Operators of a glue robot change a plastic glue barrel several times a week. A fixed saddle holds its rear half; this part holds the front half.

- The barrel is polypropylene, 54 mm across, upright. Datum: its axis, with y pointing back to the saddle.
- The saddle is 79 mm wide and 20 mm high. Its front face lies 0.5 mm behind the axis and has M4 threads 34 mm to each side, at mid-height.
- A full barrel with its cap weighs about 8 N. Pulling off a hose may tug along the axis with 50 N, and the barrel must not slip.
- The barrel must not be marked or crushed out of round.
- It comes off from the front with one common key, and drips are wiped off it.
- 300 a year.

Holding by friction asks for a wide, even grip, so I give this half the barrel's own radius of 27 mm over a height of 20 mm. A gap of 1 mm to the saddle lets the two halves close on the plastic before they meet.

With a friction of 0.2, a tug of 50 N plus the 8 N weight needs 58 / (4 x 0.2) = 73 N in each of two screws. That is a light turn of the key and gentle on polypropylene.

It is milled from 6061-T6 plate and anodised. The front narrows to a flat nose with a 4 mm wall, and the ears are 10.5 mm thick. M4 heads sink 4.3 mm into the ears, which leaves 6.2 mm under them. The counterbore also cuts through the rounded corner beside each ear, so the head seats flat. A mould would not pay for 300 of so simple a shape.

The model, in build123d:

```python
"""Barrel clamp."""

from build123d import *

CLEAR = {3: 3.4, 4: 4.5, 5: 5.5, 8: 9}
COUNTERBORE = {3: 6.5, 4: 8, 5: 10}
SINK = {3: 3.2, 4: 4.3, 5: 5.2}
BARREL_D = 54
BARREL_OUT = 31
CLAMP_W = 79
CLAMP_H = 20
CLAMP_GAP = 1
CLAMP_EAR = 10.5
CLAMP_SHOULDER = 28
CLAMP_NOSE = 20.5
CLAMP_SCREW_X = 34
EAST = (1, 0, 0)
BACK = (0, 1, 0)
FRONT = (0, -1, 0)
UP = (0, 0, 1)
BELOW = (Align.CENTER, Align.CENTER, Align.MAX)


def facing(point, way=UP, across=None):
    """A place whose z points along way."""
    return Plane(point, across or (BACK if abs(way[0]) > 0.5 else EAST), way).location


def on(way, points):
    """Places on a face that looks along way."""
    return Locations(*[facing(point, way) for point in points])


def outline(points, radii=None):
    """A face through the points, with the corners rounded that radii names by their number."""
    face = Face(Wire.make_polygon([(x, y, 0) for x, y in points]))
    for k, r in (radii or {}).items():
        face = face.fillet_2d(r, [face.vertices().sort_by_distance((*points[k], 0))[0]])
    return face if face.normal_at().Z > 0 else -face


def drilled(d, depth):
    Cylinder(d / 2, depth, align=BELOW, mode=Mode.SUBTRACT)


ear = -CLAMP_GAP / 2 - CLAMP_EAR
half = [(CLAMP_W / 2, -CLAMP_GAP / 2), (CLAMP_W / 2, ear), (CLAMP_SHOULDER, ear), (CLAMP_NOSE, -BARREL_OUT)]
with BuildPart() as clamp:
    with BuildSketch():
        add(outline(half + [(-x, y) for x, y in half[::-1]], {2: 4.2, 5: 4.2}))
        Circle(BARREL_D / 2, mode=Mode.SUBTRACT)
    extrude(amount=CLAMP_H / 2, both=True)
    with on(FRONT, [(k * CLAMP_SCREW_X, ear - 1, 0) for k in (-1, 1)]):
        drilled(COUNTERBORE[4], SINK[4] + 1)
        drilled(CLEAR[4], CLAMP_EAR + 1)

result = clamp.part
```
